A tiny motor drives a screw through one gear pair, and this is the wheel on the motor's shaft. It must turn 34/9 times as fast as its mate, which has 34 teeth of module 0.2, 20° pressure angle, profile shift -0.3 and tips 0.04 mm longer than standard, at 4.31 mm centres that can close to 4.25. Measured back from the shaft's end, the mate's teeth lie between 0.1 and 1.0 mm, pointed over the last 0.18 mm; a wall stands at 2.3 mm. The shaft is 0.7 mm with a knurled end, and has some end play. It runs at up to 80,000 rpm and gives 0.21 mN m when stalled. The wheel must pass a 2.6 mm opening, and its mate is later pushed on from the shaft's free end. Yearly need: 50,000.

The ratio gives 9 teeth. So few would be badly undercut, so I shift the profile out by 0.3, which also matches the mate's -0.3 at these centres. The tips come to 2.32 mm and pass the 2.6 mm opening.

The mate's long tips need room: at 4.25 mm centres they reach 4.25 - 3.58 = 0.67 mm from my axis, so I set the root radius there and relieve the tooth feet by 0.02 mm.

Stalled, a tooth carries 0.21 / 0.9 = 0.23 N. Pushed at its tip, it bends about its 0.275 mm thick foot with a lever of 0.43 mm. Over the 0.64 mm where both wheels' teeth are full that is 6 × 0.23 × 0.43 / (0.64 × 0.275²), about 12 MPa, which moulded PA6 takes easily.

I make it 1.8 mm wide, twice the mate's face, so end play hardly shortens the contact. The teeth are pointed at the free end to lead the mate in. The bore is 0.63 mm, so that the knurl bites, with a lead-in on the motor's side.

The part in build123d (millimetres):

```python
"""Pinion. z = 0 is its motor side; z = 1.8 lies flush with the shaft's free end."""

from math import acos, cos, degrees, pi, radians, sin, tan
from build123d import *

ON_FLOOR = (Align.CENTER, Align.CENTER, Align.MIN)
MODULE, PRESSURE_ANGLE = 0.2, 20
PINION_TEETH, GEAR_TEETH = 9, 34
SHIFT = 0.3
TIP_EXTRA = 0.2 * MODULE  # on the gear's tips, so that the mesh bears centres 0.06 closer and 0.12 wider
UNDERCUT = 0.02  # at the pinion's roots, where those tips pass
PINION_FACE = 1.8
ROOT_R = 0.25 * MODULE
RIDGE_W, POINT_ANGLE = 0.04, 45  # the teeth's ends that meet first are pointed, and turn each other into mesh
PINION_BORE = 0.63
LEAD_IN = 0.1


def slope(angle):
    return tan(radians(angle))


def tooth_radii(teeth, shift):
    """Root and tip; the gear's tips are long, and the pinion's roots as much deeper."""
    middle = MODULE * (teeth / 2 + shift)
    return middle - 1.25 * MODULE - TIP_EXTRA * (teeth == PINION_TEETH), middle + MODULE + TIP_EXTRA * (teeth == GEAR_TEETH)


def toothed_outline(teeth, shift, thinned=0.0):
    """Involute teeth, the first on +X."""
    alpha = radians(PRESSURE_ANGLE)
    pitch_r = MODULE * teeth / 2
    base_r, (root_r, tip_r) = pitch_r * cos(alpha), tooth_radii(teeth, shift)
    thickness = MODULE * (pi / 2 + 2 * shift * tan(alpha)) - thinned

    def half_angle(r):
        roll = acos(min(base_r / r, 1))
        return degrees(thickness / (2 * pitch_r) + tan(alpha) - alpha - tan(roll) + roll)

    def polar(r, angle):
        return r * cos(radians(angle)), r * sin(radians(angle))

    start_r, step = max(base_r, root_r), 360 / teeth
    radii = (start_r, (start_r + tip_r) / 2, tip_r)
    foot = half_angle(start_r) - degrees(UNDERCUT / root_r) * (teeth == PINION_TEETH)
    with BuildSketch() as outline:
        with BuildLine():
            for middle in (k * step for k in range(teeth)):
                for side in (-1, 1):
                    ThreePointArc(*[polar(r, middle + side * half_angle(r)) for r in radii])
                    if root_r < start_r:
                        Line(polar(root_r, middle + side * foot), polar(start_r, middle + side * half_angle(start_r)))
                ThreePointArc(*[polar(tip_r, middle + side * half_angle(tip_r)) for side in (-1, 0, 1)])
                ThreePointArc(*[polar(root_r, middle + a) for a in (foot, step / 2, step - foot)])
        make_face()
        fillet([v for v in outline.vertices() if Vector(v).length < root_r + ROOT_R / 10], ROOT_R)
    return outline.sketch


def tooth_points(teeth, shift, end, inward):
    """What is taken off the teeth's ends at z = end to point them; they lie toward inward, 1 or -1."""
    root_r, tip_r = tooth_radii(teeth, shift)
    deep = (MODULE - RIDGE_W / 2) * slope(POINT_ANGLE)
    with BuildPart() as wedges:
        with BuildSketch(Plane.YZ.offset(root_r + 2 * ROOT_R)):
            for side in (-1, 1):
                with BuildLine():
                    Polyline((side * RIDGE_W / 2, end), (side * MODULE, end), (side * MODULE, end + inward * deep), close=True)
                make_face()
        extrude(amount=tip_r - root_r, dir=(1, 0, 0))
    return wedges.part


def shaft_bore(diameter, length):
    """A tight bore with a lead-in at z = 0."""
    bore_r = diameter / 2
    with BuildPart() as bore:
        Cylinder(bore_r, length, align=ON_FLOOR)
        Cone(bore_r + LEAD_IN / 2, bore_r, 3 * LEAD_IN, align=ON_FLOOR)
    return bore.part


with BuildPart() as pinion:
    extrude(toothed_outline(PINION_TEETH, SHIFT), PINION_FACE, dir=(0, 0, 1))
    with PolarLocations(0, PINION_TEETH):
        add(tooth_points(PINION_TEETH, SHIFT, PINION_FACE, -1), mode=Mode.SUBTRACT)
    add(shaft_bore(PINION_BORE, PINION_FACE), mode=Mode.SUBTRACT)

result = pinion.part
```
